- Holds twelve glass capillaries down in a rotor at 12,000 rpm and catches splinters. The user should see them through it.
- Datum: rotor axis, foot of the rotor's boss, z up.
- Rotor: 112 mm across, rim top at z 8. Its boss is 23.8 mm across up to z 9.
- Capillaries: 1.5 mm thick, lying on z 6.
- Fastening nut: stays inside 10.8 mm radius up to z 22. Two opposite spring fingers rise beside it to z 26.5. Their barbs reach 11.6 mm radius and hold down an edge at 11 mm radius, z 22.5.
- Room: lid at z 30, bowl wall at 72 mm radius.
- On and off by gloved hand, under 20 N, at any angle.
- Washed in neutral detergent. 4,000 a year.

The cover is a 2 mm plate that rests on the rotor's rim at z 8, 0.5 mm above the capillaries. A skirt 6 mm high surrounds the rim and stops splinters flying outward. Its outside radius is 58 mm, well clear of the bowl.

In the middle a hollow grip rises to z 22.5. Its bore fits the boss with about 0.1 mm play a side and narrows at the top to a lip of 11 mm radius, 1.2 mm thick. The barbs snap over that lip, and because it is a full ring the cover goes on at any angle.

Two wings, 42 mm across and 12 mm wide, give fingers a hold. Openings in the plate under them let the mould's core reach their undersides, so no slides are needed.

Clear polycarbonate suits the view and the load. The skirt's hoop stress is ρv² = 1,200 x 73² = 6.4 MPa. Even trebled at the openings' edges, that stays under a third of about 60 MPa.

The part in OpenSCAD (millimetres):

```openscad
// Rotor cover. Centred on the rotor's boss; its lip clicks under the nut's barbs any way round.

$fn = 192;

ROTOR_FLOOR = 4;
BOSS_R = 11.9;
BARB = 0.6;
DISC_R = 56;
DISC_T = 2;
RIB_H = 2;
COVER_Z = ROTOR_FLOOR + DISC_T + RIB_H;
COVER_R = 58;
COVER_H = 6;
GRIP_R = 13.7;
GRIP_BORE = 11;
GRIP_Z = 22.5;
LIP_H = 1.2;
WING_R = 21;
WING_W = 12;
WING_Z = 20;

top = COVER_Z + DISC_T;
eps = 0.01;

// The arc that rounds corner p of a counterclockwise outline, between its neighbours a and b.
function rounded(a, p, b, r, steps = 12) =
    let (u = (a - p) / norm(a - p),
         v = (b - p) / norm(b - p),
         half = acos(u * v) / 2,
         c = p + (u + v) / norm(u + v) * r / sin(half),
         d = p + u * r / tan(half) - c,
         start = atan2(d[1], d[0]))
    [for (i = [0 : steps])
        let (t = start + (180 - 2 * half) * i / steps)
        c + r * [cos(t), sin(t)]];

// A profile of [radius, height] revolved about z.
module turned(points) {
    rotate_extrude() polygon(points);
}

// An upright slot from z0 to z1 whose sides lean inwards by taper degrees.
module slot(length, width, z0, z1, taper) {
    r = width / 2;
    hull()
        for (x = [-1, 1] * (length / 2 - r))
            translate([x, 0, 0])
                turned([[0, z0], [r, z0], [r - (z1 - z0) * tan(taper), z1], [0, z1]]);
}

// The opening under each wing of the cover's grip.
module wing_room() {
    difference() {
        slot(2 * WING_R + 2, WING_W + 2, COVER_Z - eps, WING_Z, 3);
        turned([[0, COVER_Z - 2 * eps], [GRIP_R - 0.4, COVER_Z - 2 * eps],
                [GRIP_R - 0.4, COVER_Z], [GRIP_R - 0.2, WING_Z],
                [GRIP_R - 0.2, WING_Z + eps], [0, WING_Z + eps]]);
    }
}

module cover() {
    skirt = [COVER_R + 0.1, top - COVER_H];
    rim = [COVER_R, top];
    grip_foot = [GRIP_R + 0.2, top];
    grip_top = [GRIP_R, GRIP_Z];

    difference() {
        union() {
            turned(concat(
                [[0, COVER_Z], [DISC_R + 0.5, COVER_Z], [DISC_R + 0.6, top - COVER_H], skirt],
                rounded(skirt, rim, grip_foot, 1),
                [grip_foot],
                rounded(grip_foot, grip_top, [0, GRIP_Z], 0.4),
                [[0, GRIP_Z]]));
            slot(2 * WING_R, WING_W, WING_Z, WING_Z + DISC_T, 10);
        }
        wing_room();
        turned([[0, COVER_Z - eps], [BOSS_R + 0.12, COVER_Z - eps], [BOSS_R + 0.12, COVER_Z],
                [GRIP_BORE + BARB + 0.15, GRIP_Z - LIP_H - 0.7], [GRIP_BORE, GRIP_Z - LIP_H],
                [GRIP_BORE, GRIP_Z + eps], [0, GRIP_Z + eps]]);
    }
}

cover();
```
